The head of a glass lifter tilts through 129 degrees on this pin. Two carrier plates with 20 mm holes hold its ends; from the middle of the joint they reach from 50 to 60 mm out on each side. Between them the head turns on two PTFE-lined bushes of 20 mm bore, each centred about 39 mm out. From 62 to 70 mm out stands another plate with a 32 mm hole, and whatever holds the pin in place must fit inside that. With 600 kg on the head and the boom fully raised, the joint carries 30 kN. It moves slowly, outdoors, and must come apart for new bushes. One is needed per machine, 60 a year.

Each end carries 15 kN, and the load steps over 16 mm from bush to plate. That bends the pin with 15,000 x 16 = 240 N m. A 20 mm pin then sees about 310 MPa, which is too near the yield of plain S355. I choose 42CrMo4.

The lined bushes last only on a hard, smooth shaft, so the pin is induction hardened between its grooves and ground to 19.95 mm. That leaves 0.05 mm of play in the 20 mm holes. Zinc keeps rust off the ends.

A groove at each end takes a standard circlip, so the pin can be driven out from either side. The grooves stand 122.4 mm apart, which leaves room for a 1 mm shim ring on each side of the 120 mm fork. The pin is 130.4 mm long. Its ends reach 65.2 mm out and stay inside the outer plates' 32 mm holes. Small chamfers lead it into the bushes.

CAD program (CadQuery, mm):

```python
"""Tilt pin."""

import cadquery as cq

PIN_PLAY = 0.05
PIN_END = 4  # from a circlip's inner face to the pin's end
CIRCLIPS = {16: (15.2, 1, 3.7, 2.2), 20: (19, 1.2, 4, 2.6), 25: (23.9, 1.2, 4.4, 3)}  # DIN 471: groove, thickness, lug, width
PIN_SHIM = 1
MID_PIN = 20
CARRIER_IN, CARRIER_T = 50, 10
CARRIER_OUT = CARRIER_IN + CARRIER_T


def both_sides(*half):
    """The corners of one half, followed by their images across the first axis."""
    return (*half, *((x, -y) for x, y in half[::-1]))


def pin_end(d, z):
    """The corners of a pin's end whose circlip has its inner face at z."""
    r, (groove, thick, _, _) = (d - PIN_PLAY) / 2, CIRCLIPS[d]
    return (r, z), (groove / 2, z), (groove / 2, z + thick + 0.1), (r, z + thick + 0.1), (r, z + PIN_END - 0.8), (r - 0.8, z + PIN_END), (0, z + PIN_END)


def make_pin(d, grip):
    return (
        cq.Workplane("XZ")
        .polyline(both_sides(*pin_end(d, grip / 2 + 0.2)))
        .close()
        .revolve(360, (0, 0), (0, 1))
    )


result = make_pin(MID_PIN, 2 * CARRIER_OUT + 2 * PIN_SHIM)
```
